- Holds the power board and main switch of a small robot on the inside of its frame.
- Datum: a point at mid-height on a flat frame side 45 mm high; y points inward, z up. The side has two M3 threads at x ±21, z −6.
- Board: 56 × 28 × 1.2 mm, level, underside at z −15, centred at y 20. Its M3 screws are at x ±16.5, y 10.5 and at x −6, y 22.8.
- A blade fuse at x −6, y 30 is pushed in from above with about 50 N.
- Two XT60 sockets on the board, at x ±21.5, y 24.5, are plugged from above.
- Switch: a snap-in rocker for a 19.2 × 13 mm cut-out in a 2 mm panel, worked from above, clear of the frame's top edge. It reaches 20 mm below the panel's top.
- Wires rise from the board.
- Two a year.

The fuse decides this part: 50 N, 30 mm out from the wall, on a thin board. A tray under the board carries it, in PETG, printed lying on its back. The load then pulls across the layers, so it is printed solid.

The tray's back is 61 mm wide and 4.6 mm thick. Two 4 mm cheeks, gusseted to the back, hold the board's ends in grooves 1.5 mm high, with a flared entry. Three bosses with M3 inserts support it from below, one of them near the fuse. Pushing the fuse in tips the tray about its lower edge, 16.5 mm below the frame screws: 50 × 30/16.5/2 = 45 N on each.

The switch sits in a 2 mm panel at z 28.5, 6 mm above the frame's edge, on a 3 mm back with two thin gussets. The cut-out is 19.4 × 13 mm, 0.2 mm longer than nominal. It needs a support while printing.

CAD program (OpenSCAD, mm):

```openscad
// Switch holder. Its back on y = 0, against a frame side: a panel for the switch above, and below it a tray with two gusseted cheeks, whose grooves take the power board.

$fn = 96;
eps = 0.01;

CLEAR_M3 = 3.4;
INSERT_D_M3 = 4;
INSERT_HOLE_M3 = 6;
FRAME_H = 45;
POWER_Y = 20;
POWER_Z = -15;
POWER_SIZE = [56, 28];
POWER_T = 1.2;  // the fuse holder takes boards up to 1.5
POWER_SCREWS = [[-16.5, -9.5], [16.5, -9.5], [-6, 2.8]];  // the third is beside the fuse
PANEL_L = 25;
PANEL_W = 19.5;
PANEL_T = 2;
PANEL_Z = 28.5;
PANEL_BACK = 3;
PANEL_GUSSET = 1.6;
TRAY_L = 61;
TRAY_BACK = 4.6;
TRAY_FLOOR = 2.5;
TRAY_TOP = 8;
TRAY_CHEEK = 4;
TRAY_GUSSET = 16;
TRAY_BOSS = 8;
TRAY_RIB = 3;
TRAY_SCREWS = [[-21, -6], [21, -6]];  // across from the holder's middle, and up from the frame side's
TRAY_LIP = 3;
GROOVE_PLAY = 0.3;
GROOVE_LEAD = 0.8;  // the board's edges lie in grooves
SWITCH_Y = 10.5;
SWITCH_CUT = [19.2, 13];

floor = -FRAME_H / 2;
rear = POWER_Y - POWER_SIZE[1] / 2 - GROOVE_PLAY;
front = POWER_Y + POWER_SIZE[1] / 2;
roof = POWER_Z + POWER_T + GROOVE_PLAY;

// a box centred on x, from the back and from z up
module from_back(size, x = 0, z = floor) {
    translate([x - size[0] / 2, 0, z]) cube(size);
}

// a profile in y and z, extruded along x from the given x
module side_profile(x, length, points) {
    translate([x, 0, 0]) rotate([90, 0, 90]) linear_extrude(length) polygon(points);
}

module tray() {
    from_back([TRAY_L, TRAY_BACK, TRAY_TOP - floor]);
    from_back([TRAY_L, front, TRAY_FLOOR]);
    for (p = POWER_SCREWS)
        from_back([TRAY_BOSS, POWER_Y + p[1] + TRAY_BOSS / 2, POWER_Z - floor], x = p[0]);
    for (i = [0, 1])  // a rib beside each socket
        from_back([TRAY_RIB, front, POWER_Z - floor], x = POWER_SCREWS[i][0]);
    for (x = [-TRAY_L / 2, TRAY_L / 2 - TRAY_CHEEK])
        side_profile(x, TRAY_CHEEK, [
            [0, floor], [front, floor], [front, roof + TRAY_LIP],
            [TRAY_GUSSET, roof + TRAY_LIP], [TRAY_BACK, TRAY_TOP], [0, TRAY_TOP]
        ]);
}

module grooves() {
    reach = POWER_SIZE[0] / 2 + GROOVE_PLAY;
    side_profile(-reach, 2 * reach, [
        [rear, POWER_Z], [front - GROOVE_LEAD, POWER_Z],
        [front, POWER_Z - GROOVE_LEAD], [front + eps, POWER_Z - GROOVE_LEAD],
        [front + eps, roof + GROOVE_LEAD], [front, roof + GROOVE_LEAD],
        [front - GROOVE_LEAD, roof], [rear, roof]
    ]);
}

module panel() {
    from_back([PANEL_L, PANEL_BACK, PANEL_Z - floor]);
    from_back([PANEL_L, PANEL_W, PANEL_T], z = PANEL_Z - PANEL_T);
    for (x = [-PANEL_L / 2, PANEL_L / 2 - PANEL_GUSSET])
        side_profile(x, PANEL_GUSSET, [
            [0, PANEL_Z - PANEL_W - PANEL_T], [PANEL_W, PANEL_Z - PANEL_T], [0, PANEL_Z - PANEL_T]
        ]);
}

difference() {
    union() {
        tray();
        panel();
    }
    grooves();
    // cut-out of a 21 x 15 rocker switch
    translate([-(SWITCH_CUT[0] + 0.2) / 2, SWITCH_Y - SWITCH_CUT[1] / 2, PANEL_Z - PANEL_T - eps])
        cube([SWITCH_CUT[0] + 0.2, SWITCH_CUT[1], PANEL_T + 2 * eps]);
    for (p = POWER_SCREWS)
        translate([p[0], POWER_Y + p[1], POWER_Z - INSERT_HOLE_M3])
            cylinder(h = INSERT_HOLE_M3 + eps, d = INSERT_D_M3);
    for (p = TRAY_SCREWS)
        translate([p[0], -eps, p[1]]) rotate([-90, 0, 0])
            cylinder(h = TRAY_BACK + 2 * eps, d = CLEAR_M3);
}
```
